Thirty a year are needed of this half of a rear axle's gear case, which splits across its shafts. From the axle's axis, 241 mm above the ground, a countershaft lies 99 mm higher and the motor's pinion 170.25. The largest gears on them measure 168, 115.5 and 33 mm, and the shafts' shoulders reach 38 mm from the joint. Behind them sit bearings of 55 x 13 mm (axle) and 47 x 14 mm (countershaft), which slide in and need 0.4 mm of end float, shared with the other half. An axle tube with a 49 mm pilot bolts on 60 mm from the joint and bends the case by up to 920 N m. Oil stands 52 mm above the axle and must be filled, checked and drained. At least 110 mm must stay clear of the ground. The other half is located by two 6 mm dowels and sealed by a 0.5 mm gasket, from whose middle all distances from the joint are measured.

A casting would need a pattern, which 30 a year don't repay, so I mill the cover from 6061-T6 plate in two set-ups. The cavity follows the gears in three arcs and leaves 4 mm round the largest. Walls are 6 mm and the floor 10, with bosses only where bearings and plugs sit, and a rib between the two shafts.

The bearing seats are 0.01 mm over size, so the shafts slide in, and 0.2 mm deeper than the bearings for this half of the float.

Six M8 screws on a 74 mm circle hold the tube. The most loaded carries at most 2 x 920 / (6 x 0.037) = 8.3 kN. Their holes are blind, so no oil creeps out along the threads.

Ten M6 clearance holes close the joint, and two M6 threads jack it open. The lowest ear reaches 109 mm down and clears the ground by 132. Three M12 holes serve the oil.

The part in build123d (millimetres):

```python
"""Gear cover. Origin on the axle's axis, in the middle of the gasket; x points up, and the cover lies toward -z."""

from functools import cache
from math import acos, cos, degrees, radians, sin, tan
from build123d import *

X = Vector(1, 0, 0)
Z = Vector(0, 0, 1)
CLEAR = {3: 3.4, 4: 4.5, 5: 5.5, 6: 6.6, 8: 9, 10: 11}
PITCH = {3: 0.5, 4: 0.7, 5: 0.8, 6: 1, 8: 1.25, 10: 1.5, 12: 1.75, 16: 2}
LEAD_IN = 0.5
SEAT_GRIP = 0.02
SKIN = 3
FIRST_MODULE, MOTOR_TEETH, COUNTER_TEETH = 1.5, 20, 75
FINAL_MODULE = 2
PINION_TEETH = 17
RING_TEETH = 82
COUNTER_AT = FINAL_MODULE * (PINION_TEETH + RING_TEETH) / 2
MOTOR_AT = COUNTER_AT + FIRST_MODULE * (MOTOR_TEETH + COUNTER_TEETH) / 2
CASE_ROOM, CASE_FLOOR, CASE_WALL, CASE_FLANGE, CASE_FACE, GASKET_T = 38, 48, 6, 12, 60, 0.5
CASE_LOBES = [(0, 88), (COUNTER_AT, 72), (MOTOR_AT, 53)]
CASE_EAR_OUT, CASE_EAR_R, CASE_FILLET, CASE_DOWEL_D = 7, 8, 9, 6
CASE_EARS = [(0, 180), (0, 120), (0, -120), (0, 81), (0, -81), (1, 78), (1, -78), (2, 0)]
CASE_DOWELS, CASE_JACKS = [(0, -150), (2, 30)], [(0, 150), (2, -30)]
AXLE_BOSS_R, COUNTER_BOSS_R, MOTOR_BOSS_R, PLUG_BOSS_R = 48, 31, 52, 13
CASE_PLUGS = {"Drain plug": (-79, 0), "Level plug": (58, -54), "Breather": (205, 0)}
TUBE_PILOT_D = 49
TUBE_SCREWS = 6
TUBE_SCREW_R = 37
MOTOR_PILOT_D = 60
MOTOR_SCREW_R = 72
MOTOR_EARS = (60, -60, 120, -120)
BEARINGS = {"6001": (12, 17.1, 28, 8), "6006": (30, 38, 55, 13), "6204": (20, 28.6, 47, 14), "6205": (25, 33.6, 52, 15), "6206": (30, 40, 62, 16)}
SEATS, END_FLOAT = {size: outside + (0.01 if size in ("6006", "6204") else -SEAT_GRIP) for size, (_, _, outside, _) in BEARINGS.items()}, 0.4


def polar(radius, angle, centre=(0, 0)):
    return centre[0] + radius * cos(radians(angle)), centre[1] + radius * sin(radians(angle))


def circle_of(radius, count, start=0, centre=(0, 0)):
    return [polar(radius, start + k * 360 / count, centre) for k in range(count)]


def outline(points, plane=Plane.XY):
    """A flat face through (x, y) corners; a third number rounds that corner."""
    corners, ends = [Vector(*p[:2]) for p in points], []
    for k, p in enumerate(points):
        here = corners[k]
        back, on = (corners[k - 1] - here).normalized(), (corners[(k + 1) % len(points)] - here).normalized()
        radius, half = p[2] if len(p) > 2 else 0, radians(back.get_angle(on)) / 2
        ends.append([here + back * radius / tan(half), here + (back + on).normalized() * radius * (1 / sin(half) - 1), here + on * radius / tan(half)] if radius else [here])
    edges = []
    for end, following in zip(ends, ends[1:] + ends[:1]):
        if len(end) > 1:
            edges.append(Edge.make_three_point_arc(*end))
        if (following[0] - end[-1]).length > 1e-6:
            edges.append(Edge.make_line(end[-1], following[0]))
    return plane * Face(Wire(edges))


def holes(points, d, depth=2 * SKIN, plane=Plane.XY):
    """Plain holes from the plane down."""
    with Locations(plane), Locations(*[tuple(p) for p in points]):
        Cylinder(d / 2, depth, align=(Align.CENTER, Align.CENTER, Align.MAX), mode=Mode.SUBTRACT)


def blind_depths(d, engaged):
    """A blind hole is tapped two pitches past the screw's tip, and drilled two more."""
    return engaged + 2 * PITCH[d], engaged + 4 * PITCH[d]


def blind_taps(points, d, engaged, plane):
    for size, depth in zip((d, round(d - PITCH[d], 1)), blind_depths(d, engaged)):
        holes(points, size, depth, plane)


def blend(sketch, r):
    """Rounds every corner of a sketch."""
    ways = lambda v: [e % end for e in sketch.edges() for end in (0, 1) if (e @ end - Vector(v)).length < 1e-4]
    fillet([v for v in sketch.vertices() if abs(Vector.dot(*ways(v))) < 0.9999], r)


def boss(d, z0, z1, point=(0, 0), mode=Mode.ADD):
    with Locations((*point, (z0 + z1) / 2)):
        Cylinder(d / 2, abs(z1 - z0), mode=mode)


def seat(d, mouth, floor, point=(0, 0)):
    """A bore with a lead-in at its mouth."""
    way = 1 if floor > mouth else -1
    section = outline([(0, mouth), (d / 2 + LEAD_IN, mouth), (d / 2, mouth + way * LEAD_IN), (d / 2, floor), (0, floor)], Plane.XZ)
    revolve(Pos(*point) * section, Axis((*point, 0), Z), mode=Mode.SUBTRACT)


def lobes(grow=0, circles=CASE_LOBES):
    """The outline stretched round circles (x, radius) that lie on the x axis, largest first."""
    leans = [degrees(acos((r0 - r1) / (x1 - x0))) for (x0, r0), (x1, r1) in zip(circles, circles[1:])]
    turns, edges = [180, *leans, 0], []
    for e in (-1, 1):
        for k, (x, r) in enumerate(circles):
            edges.append(Edge.make_three_point_arc(*[polar(r + grow, e * a, (x, 0)) for a in (turns[k], (turns[k] + turns[k + 1]) / 2, turns[k + 1])]))
        for lean, pair in zip(leans, zip(circles, circles[1:])):
            edges.append(Edge.make_line(*[polar(r + grow, e * lean, (x, 0)) for x, r in pair]))
    return Face(Wire(edges))


def on_wall(spots):
    return [polar(CASE_LOBES[k][1] + CASE_WALL + CASE_EAR_OUT, angle, (CASE_LOBES[k][0], 0)) for k, angle in spots]


TUBE_BOLTS, MOTOR_BOLTS = circle_of(TUBE_SCREW_R, TUBE_SCREWS, 30), [polar(MOTOR_SCREW_R, angle, (MOTOR_AT, 0)) for angle in MOTOR_EARS]
FLANGE_SCREWS, COLUMNS, CASE_PINS, JACK_TAPS = on_wall(CASE_EARS), MOTOR_BOLTS[:2], on_wall(CASE_DOWELS), on_wall(CASE_JACKS)
CASE_SCREWS, CASE_SPLIT = FLANGE_SCREWS + COLUMNS, GASKET_T / 2
TUBE_TAPS = (8, 12, TUBE_BOLTS)
MOTOR_TAPS = (6, 10, MOTOR_BOLTS)
CAGE_BEARING_END = CASE_ROOM + BEARINGS["6006"][3]
COUNTER_BEARING_END = CASE_ROOM + BEARINGS["6204"][3]
COUNTER_SINK_D, COUNTER_SINK, DOWEL_HOLES = 36, 1, {1: CASE_DOWEL_D, -1: CASE_DOWEL_D + 0.05}


@cache
def motor_arms(count, centre=(MOTOR_AT, 0), turn=0):
    """From the motor's axis out to its first screws."""
    with BuildSketch() as arms:
        for angle in MOTOR_EARS[:count]:
            with Locations(polar(MOTOR_SCREW_R / 2, angle + turn, centre)):
                SlotCenterToCenter(MOTOR_SCREW_R, 2 * CASE_EAR_R, angle + turn)
    return arms.sketch


@cache
def case_flange():
    with BuildSketch() as flange:
        add([lobes(CASE_WALL + 2), motor_arms(len(COLUMNS))])
        with Locations(*FLANGE_SCREWS, *CASE_PINS, *JACK_TAPS):
            Circle(CASE_EAR_R)
        blend(flange, CASE_FILLET)
    return flange.face()


@cache
def case_wall(s):
    with BuildSketch() as wall:
        add(lobes(CASE_WALL))
        if s > 0:
            add(motor_arms(len(COLUMNS)))
            blend(wall, CASE_FILLET)
    return wall.face()


def case_bosses(s):
    """Bosses on the outside of the half toward s, as (middle, radius)."""
    return [((0, 0), AXLE_BOSS_R), ((COUNTER_AT, 0), COUNTER_BOSS_R)] + ([((MOTOR_AT, 0), MOTOR_BOSS_R)] if s > 0 else [(p, PLUG_BOSS_R) for p in CASE_PLUGS.values()])


def case_pads(s):
    """The bosses, with a rib along the middle that ties them together."""
    with BuildSketch() as pads:
        for point, r in case_bosses(s):
            with Locations(point):
                Circle(r)
        with Locations((COUNTER_AT / 2, 0)):
            Rectangle(COUNTER_AT, 16)
        if s > 0:
            add(motor_arms(len(MOTOR_BOLTS)))
        blend(pads, 6)
    return pads.sketch


def case_seats(s):
    """Bores for bearings and pilots: diameter, mouth and floor from the joint, and middle."""
    return [(SEATS["6006"], CASE_ROOM, CAGE_BEARING_END + END_FLOAT / 2, (0, 0)), (SEATS["6204"], CASE_ROOM, COUNTER_BEARING_END + END_FLOAT / 2, (COUNTER_AT, 0)),
            (TUBE_PILOT_D, CASE_FACE, CAGE_BEARING_END, (0, 0)), *[(MOTOR_PILOT_D, CASE_FACE, CASE_ROOM, (MOTOR_AT, 0))] * (s > 0)]


def case_half(s):
    """What both halves of the gear case share; s is the side of the joint that the half lies on."""
    for face, z0, z1, mode in ((case_flange(), CASE_SPLIT, CASE_FLANGE, Mode.ADD), (case_wall(s), CASE_FLANGE, CASE_FLOOR, Mode.ADD),
                               (case_pads(s), CASE_FLOOR, CASE_FACE, Mode.ADD), (lobes(), CASE_SPLIT, CASE_ROOM, Mode.SUBTRACT)):
        extrude(Pos(0, 0, s * z0) * face, z1 - z0, dir=Z * s, mode=mode)
    for d, mouth, floor, point in case_seats(s):
        seat(d, s * mouth, s * floor, point)
    for d, engaged, points in (TUBE_TAPS, MOTOR_TAPS)[:1 + (s > 0)]:
        blind_taps([(x, s * y) for x, y in points], d, engaged, Plane(Z * s * CASE_FACE, X, Z * s))
    for d, end, points in ((DOWEL_HOLES[s], CASE_FLANGE, CASE_PINS), (COUNTER_SINK_D, COUNTER_BEARING_END + COUNTER_SINK, [(COUNTER_AT, 0)])):
        for point in points:
            boss(d, 0, s * end, point, Mode.SUBTRACT)


@cache
def make_gear_cover():
    """The half with the oil plugs, and two M6 threads to jack it off the other."""
    with BuildPart() as cover:
        case_half(-1)
        holes(CASE_SCREWS, CLEAR[6], CASE_FLANGE)
        holes(JACK_TAPS, 6, CASE_FLANGE)
        holes(CASE_PLUGS.values(), 12, CASE_FACE)
    return cover.part


result = make_gear_cover()
```
